Please design the left upper arm of a small toy robot; we need 200,000 a year. It is used indoors.

Datum: the shoulder axis where it leaves the body's flat side. The body has a 4.2 mm hole through a 3.0 mm wall. The outer 1.8 mm is opened to 6.4 mm for an O-ring, 4 x 1.5 mm. The body closes round the shoulder in two halves, so its inside can be reached first.

The elbow axis is parallel, 12.1 mm lower. The forearm's face lies 15.8 mm out. Its peg points inward, 4 mm across and 3.2 mm long, with the same O-ring at its root and a 6.5 mm screw head, 1.9 mm high, on its end. The forearm's top and front faces lie 4.5 mm from the elbow axis and are rounded between. It bends forward by 0 to 90 degrees, no further.

The shoulder turns all round by hand and holds 5 mN m. The shorts start 20.7 mm below its axis. Above them the front half of the body, forward of the axis, swells past the flat side: it starts 8.7 mm below the axis, curves out at a 9 mm radius and stands 3.4 mm proud at the shorts.

The arm has to turn by hand, hold its pose and carry the elbow. I mould it in ABS as a hollow shell with 1.3 mm walls, open toward the body, so that the hollow and the shoulder peg draw the same way.

The peg is 3.2 mm long in a 3.0 mm wall. A washer-head screw seats on its end and leaves 0.2 mm of play, so it retains the arm without clamping it. Friction comes from the O-ring: the gap is (6.4 - 4)/2 = 1.2 mm for a 1.5 mm cord, a squeeze of a fifth. Whether that holds 5 mN m is to be tested. A 5.5 mm boss behind the peg keeps the ring in its groove.

The elbow lug is 5.1 mm thick. It holds the second ring's groove, a 1.2 mm web and a 6.9 mm recess that sinks the screw head. A ledge 4.55 mm above the elbow axis meets the forearm's top face when it is straight and its front face when it is bent. The lug sweeps 17.3 mm from the shoulder, clear of the shorts. The arm's shoulder end turns within 8.55 mm of its axis. At its rim, 0.2 mm off the flat side, the body's swell lies 8.84 mm below the axis, so 0.29 mm is left as drawn. The play uses that up: with the rim pushed in to the flat side, 8.66 - 8.55 = 0.11 mm is left, and the 3.96 mm peg can drop (4.2 - 3.96)/2 = 0.12 mm in its hole, so the rim's corners can rub on the swell. They must be bevelled to 8.3 mm from the axis at the rim, running out 1 mm along the arm; that leaves 8.66 - 8.3 - 0.12 = 0.24 mm. Elsewhere the shoulder end must not grow.

The model, in FreeCAD:

```python
"""Left upper arm, drawn hanging.

The origin is on the floor under the robot's middle: x runs out to the arm, -y is forward and z is up.
The brief's datum, the shoulder axis at the body's flat side, lies at (22.5, 3, 88.5).
"""

import math

import FreeCAD as App
import Part
from FreeCAD import Vector

WALL, DRAFT, RIB_DRAFT = 1.2, 1.0, 0.6
PILOT_D = 1.6


def rect(y0, y1, z0, z1, radius=0):
    return (y0, y1, z0, z1, radius)


SEAM_Y = 3
TORSO_HALF = 22.5
SHOULDER, ELBOW, SHOULDER_R, SHOULDER_X, ELBOW_R = (SEAM_Y, 88.5), (SEAM_Y, 76.4), 7.5, 22.7, 4.5
ELBOW_X = (33.2, 38.3)
LUG_R = 5.2
PEG_D, PEG_BORE, PEG_PLAY, PEG_SCREW_HEAD = 4, 4.2, 0.2, 6.5  # each screw seats on its peg's end and only keeps the arm on
GLAND_D = 6.4
GLAND_L = 1.8
PEG_L = GLAND_L + WALL + PEG_PLAY
PEG_END_X, ELBOW_PEG_X = TORSO_HALF - PEG_L, ELBOW_X[1] - PEG_L
PAD_DIMPLE = (Vector(35.1, SEAM_Y, 92.5), Vector(6, 0, 5))


def sketch(x, outline, inset=0):
    """The points of each arc and line of an outline that is moved inward by inset."""
    y0, y1, z0, z1, radius = outline
    r = max(radius - inset, 0.2) if radius else 0
    y0, y1, z0, z1 = y0 + inset + r, y1 - inset - r, z0 + inset + r, z1 - inset - r
    arcs = []
    for y, z, start in ((y0, z0, 180), (y1, z0, 270), (y1, z1, 0), (y0, z1, 90)):
        angles = [math.radians(start + turn) for turn in (0, 45, 90)]
        arcs.append([Vector(x, y + r * math.cos(a), z + r * math.sin(a)) for a in angles])
    pieces = []
    for arc, following in zip(arcs, arcs[1:] + arcs[:1]):
        if r:
            pieces.append(arc)
        pieces.append([arc[2], following[0]])
    return pieces


def edge(points):
    curve = Part.Arc(*points) if len(points) == 3 else Part.LineSegment(*points)
    return curve.toShape()


def skin(a, b):
    """The ruled face between two lines or arcs: a plane where it can be one."""
    if len(a) == 2:
        return Part.Face(Part.makePolygon([a[0], a[1], b[1], b[0], a[0]]))
    return Part.makeRuledSurface(edge(a), edge(b))


def lofted(*sections):
    """A ruled loft along x through sections (level, outline) or (level, outline, inset)."""
    rings = [sketch(*section) for section in sections]
    faces = [skin(a, b) for low, high in zip(rings, rings[1:]) for a, b in zip(low, high)]
    faces += [Part.Face(Part.Wire([edge(p) for p in end])) for end in (rings[0], rings[-1])]
    shell = Part.Compound(faces)
    shell.sewShape()
    solid = Part.Solid(shell.Shells[0])
    solid.fix(1e-7, 1e-7, 1e-3)
    return solid


def lean(depth, draft=DRAFT):
    return abs(depth) * math.tan(math.radians(draft))


def extruded(outline, start, end, draft=DRAFT):
    """An outline drawn along x from start to end, narrowing by the draft."""
    return lofted((start, outline), (end, outline, lean(end - start, draft)))


def block(x0, x1, y0, y1, z0, z1):
    return Part.makeBox(x1 - x0, y1 - y0, z1 - z0, Vector(x0, y0, z0))


def revolved(at, profile):
    """A solid of revolution about x through (diameter, level) points."""
    corners = [(0, profile[0][1]), *profile, (0, profile[-1][1])]
    points = [Vector(level, at[0], at[1] + d / 2) for d, level in corners]
    face = Part.Face(Part.makePolygon(points + points[:1]))
    return face.revolve(Vector(0, at[0], at[1]), Vector(1, 0, 0), 360)


def post(at, d, tip, root, draft=RIB_DRAFT, chamfer=0):
    """A boss or a core pin that is d across at its tip and widens toward its root."""
    nose = [(d - 2 * chamfer, tip), (d, tip + math.copysign(chamfer, root - tip))] if chamfer else [(d, tip)]
    return revolved(at, [*nose, (d + 2 * lean(root - tip, draft), root)])


def hole(at, d, mouth, floor, lead=0.25):
    """A straight pin hole with a lead-in at its mouth."""
    return revolved(at, [(d + 2 * lead, mouth), (d, mouth + math.copysign(lead, floor - mouth)), (d, floor)])


def pilot(at, mouth, floor, d=PILOT_D - 0.1):
    """A drafted blind hole for a tapping screw or a pin, d across at its floor."""
    wide = d + 2 * lean(floor - mouth, RIB_DRAFT)
    return revolved(at, [(wide + 0.4, mouth), (wide, mouth + math.copysign(0.2, floor - mouth)), (d, floor)])


def dimple(at, normal, d=2.2, depth=0.28):
    """A shallow dish in the face that has this normal there."""
    out = Vector(normal).normalize()
    return Part.makeCone(d / 4, d * 0.75, 2 * depth, at - out * depth, out)


y, z = SHOULDER


def ring(half, low, high, radius):
    return rect(y - half, y + half, low, high, radius)


low = z - SHOULDER_R + 0.2
pad = [(SHOULDER_X, ring(SHOULDER_R, low, z + SHOULDER_R, 5)), (30, ring(7.3, low + 0.1, 95.6, 5)), (34, ring(6.9, low + 0.2, 93.8, 4.5)), (37.5, ring(6, low + 0.3, 89.6, 3.2))]
sleeve = [(33, ring(5.3, low + 0.6, 92, 3.3)), (39, ring(5.1, low + 0.7, 88.4, 3.3)), (42, ring(4.2, low + 0.9, 86.4, 2)), (43, ring(3, low + 1.5, 85.2, 1.1))]
arm = lofted(*pad).fuse(lofted(*sleeve))
elbow = extruded(rect(y - ELBOW_R, y + ELBOW_R, ELBOW[1], low + 1.6), *ELBOW_X)
elbow = elbow.fuse(post(ELBOW, 2 * LUG_R, ELBOW_X[1], ELBOW_X[0])).removeSplitter()
arm = arm.fuse(elbow)
keel = rect(y - ELBOW_R, y + ELBOW_R, low - 0.15, low + 1.6)  # runs into the elbow
arm = arm.fuse(extruded(keel, ELBOW_X[0], SHOULDER_X, RIB_DRAFT))

hollow = [*pad, (41.6, ring(3.6, low + 0.9, 86, 1.8))]


def room(inset):
    shifts = (0.1, 0.1, 0.4, 0.8, 0.8)
    return lofted(*((x - shift * inset, outline, inset) for (x, outline), shift in zip(hollow, shifts)))


arm = arm.cut(room(WALL + 0.1)).cut(dimple(*PAD_DIMPLE))
arm = arm.fuse(post(SHOULDER, PEG_D - 0.04, PEG_END_X, TORSO_HALF, chamfer=0.2))
core = post(SHOULDER, PEG_D + 1.5, TORSO_HALF, 42)
arm = arm.fuse(core.common(room(WALL / 2).fuse(block(22, 24, -1, 7, 85, 92))))  # its end keeps the ring in the gland
rib = extruded(rect(y - 0.5, y + 0.5, low, z), SHOULDER_X + 0.3, 42, -RIB_DRAFT)
arm = arm.fuse(rib.common(room(WALL / 2)))
arm = arm.fuse(block(ELBOW_X[1], ELBOW_X[1] + 3, y - ELBOW_R + 0.3, y + ELBOW_R - 0.3, ELBOW[1] + ELBOW_R + 0.05, low + 1.5))  # stops the forearm, straight and bent
arm = arm.cut(pilot(SHOULDER, PEG_END_X, PEG_END_X + 12))
arm = arm.cut(hole(ELBOW, PEG_BORE, ELBOW_X[1], ELBOW_X[0]))
# the ring and the screw's head are sunk
arm = arm.cut(hole(ELBOW, GLAND_D, ELBOW_X[1], ELBOW_X[1] - GLAND_L))
arm = arm.cut(post(ELBOW, PEG_SCREW_HEAD + 0.4, ELBOW_PEG_X + PEG_PLAY, ELBOW_X[0]))

result = arm
Part.show(result)
```
